On a drone's camera ball, a plastic lens hood is held to the front shell by three small screws round the lens. Their heads must not bite into the hood's thin floor.

- Hood: flat floor, 1.6 mm thick, about 83 mm across inside, with a 43 mm hole in the middle.
- Lens barrel: 42 mm across, on the same axis, standing 0.4 mm above the hood's floor.
- Behind the hood's floor an O-ring groove, 45.8 mm across, surrounds the barrel; the floor closes it.
- Screws: 2.2 mm tapping, on a radius of 32.5 mm, one at the top and the others 120° apart.
- In view beside the lens, in rain and sun; 300 a year.

The job is to spread the pressure of each head, so one flat washer under all three is enough. Through 1 mm of metal the pressure of a 4 mm head widens to about 6 mm, which is three times the area round the screw's hole; midway between the screws the ring hardly presses. It is cut by laser from 1 mm 5052 sheet, tumbled and anodised. A plastic ring would creep under the screws just as the hood would.

The outside is 77 mm, which leaves about 3 mm to the rounded corner of the hood's floor. The hole is 43 mm, like the hood's own, and clears the barrel by 0.5 mm all round. The metal therefore also backs the floor where it bridges the O-ring groove. The three screw holes are 2.5 mm, with 0.3 mm of play to suit two mouldings.

The part in build123d (millimetres):

```python
"""Bezel."""

from math import cos, radians, sin, tan
from build123d import *

CLEAR_22 = 2.5
BEZEL = (77, 43, 1)
BEZEL_SCREW_R = 32.5


def outline(points):
    """A flat face through corners (x, y), or (x, y, radius) where they are rounded."""
    corners = []
    for before, here, after in zip([points[-1], *points], points, [*points[1:], points[0]]):
        p = Vector(*here[:2])
        if len(here) == 2 or not here[2]:
            corners.append([p])
            continue
        a, b = ((Vector(*q[:2]) - p).normalized() for q in (before, after))
        half = radians(a.get_angle(b)) / 2
        corners.append([p + a * (here[2] / tan(half)), p + (a + b).normalized() * (here[2] / sin(half) - here[2]), p + b * (here[2] / tan(half))])
    edges = []
    for corner, following in zip(corners, [*corners[1:], corners[0]]):
        edges += [Edge.make_three_point_arc(*corner)] if len(corner) == 3 else []
        edges += [Edge.make_line(corner[-1], following[0])] if (corner[-1] - following[0]).length > 1e-6 else []
    face = Face(Wire(edges))
    return face if face.normal_at().Z > 0 else -face


def circle_of(radius, count, start=0):
    return [polar(radius, start + 360 * k / count) for k in range(count)]


def polar(radius, angle):
    return radius * cos(radians(angle)), radius * sin(radians(angle))


def turned(points, mode=Mode.ADD):
    """Revolves a section of (radius, z) corners about Z."""
    add(Solid.revolve(Plane.XZ * outline(points), 360, Axis.Z), mode=mode)


def boss(d, z0, z1, draft=0, mode=Mode.ADD):
    """A round boss of diameter d at z0, which narrows by the draft toward z1."""
    turned([(0, z0), (d / 2, z0), (d / 2 - tan(radians(draft)) * abs(z1 - z0), z1), (0, z1)], mode)


BEZEL_SCREWS = circle_of(BEZEL_SCREW_R, 3, 90)

with BuildPart() as bezel:
    boss(BEZEL[0], 0, BEZEL[2])
    Hole(BEZEL[1] / 2)
    with Locations(BEZEL_SCREWS):
        Hole(CLEAR_22 / 2)

result = bezel.part
```
